Four of these per machine, 48 a year, carry the driven wheels of two tracks. Each stands on a side plate; depths count from the plate's face.

The plate offers four M5 screws on a 68 mm circle at 45°, and on the same circle, at 0° and 180°, two 4 mm dowels that stand out 6 mm. Any housing must go on any plate.

It holds a 6004 bearing (42 mm outside) from 8.5 to 20.5 mm and a 42 × 7 mm shaft seal from 21 to 28 mm. From the plate's side, a 26 mm press tube must reach the bearing's inner ring. On the motor side a 51.7 mm pilot also enters by 2 mm; four M5 button heads on its end, on a 40 mm circle, reach in to 4.75 mm.

A rotating flange starts at 32.5 mm, and the wheel's ribs leave 84 mm across. Peak drive torque puts 180 N on the bearing and, at the motor, 25 Nm on the screws. Spray and grit.

Everything that needs accuracy is round and coaxial, so I turn it from 6061-T6 bar: the flange side first, then body and seat. Dowel holes and threads are drilled in a jig.

One 41.98 mm seat runs from 8.5 mm to the open end at 28.5 mm and takes both bearing and seal. The bearing stops on a 3 mm shoulder with a 37 mm bore, wide enough for the press tube. Behind it a 52 mm recess, 5.5 mm deep, receives the motor's pilot with 0.3 mm of play and clears its screw heads by 0.75 mm in depth.

The flange is 78 mm across and 10 mm thick, which gives the M5 screws 10 mm of thread. The motor's 25 Nm puts 25 / 0.034 / 4 = 184 N on each. The dowel holes are 4.1 mm, so small errors between plates don't matter. The 58 mm body leaves 8 mm of wall round the seat. Anodised, with the fits masked.

The part in CadQuery (millimetres):

```python
"""Bearing housing."""

import cadquery as cq

BEARINGS = {"6004": (20, 27, 42, 12), "6002": (15, 20.4, 32, 9), "608": (8, 12.5, 22, 7)}  # ISO 15: bore, inner ring, outside, width
EDGE, BREAK = 0.5, 0.3  # lead-in chamfers, broken edges
TIGHT_METAL = 0.02
FRAME_GAP = 91
HUB_HALF = 37
HUB_FLANGE_D = 78
HOUSING_D, HOUSING_H, HOUSING_FLANGE_T, HOUSING_BOLT_R = 58, 28.5, 10, 34
HOUSING_RECESS = 52
SHOULDER_BORE = 37
DOWEL_HOLE = 4.1  # in a housing, which so goes on any plate's pair of dowels
SEAT_Z = FRAME_GAP / 2 - HUB_HALF


def make_bearing_housing():
    seat_d, recess = BEARINGS["6004"][2] - TIGHT_METAL, SEAT_Z - 3
    inner_edge = cq.selectors.RadiusNthSelector(0)
    return (
        cq.Workplane("XY")
        .circle(HUB_FLANGE_D / 2)
        .extrude(HOUSING_FLANGE_T)
        .edges("%CIRCLE")
        .chamfer(EDGE)
        .faces(">Z")
        .workplane()
        .circle(HOUSING_D / 2)
        .extrude(HOUSING_H - HOUSING_FLANGE_T)
        .faces(">Z")
        .edges()
        .chamfer(3)
        .faces(">Z")
        .workplane()
        .cboreHole(SHOULDER_BORE, seat_d, HOUSING_H - SEAT_Z)
        .faces(">Z")
        .edges(inner_edge)
        .chamfer(0.3)
        .faces("<Z")
        .workplane()
        .hole(HOUSING_RECESS, recess)
        .faces("<Z")
        .edges(inner_edge)
        .chamfer(BREAK)
        .faces("<Z")
        .workplane()
        .polarArray(HOUSING_BOLT_R, 45, 360, 4)
        .hole(5)
        .faces("<Z")
        .workplane()
        .polarArray(HOUSING_BOLT_R, 0, 360, 2)
        .hole(DOWEL_HOLE)
    )


result = make_bearing_housing()
```
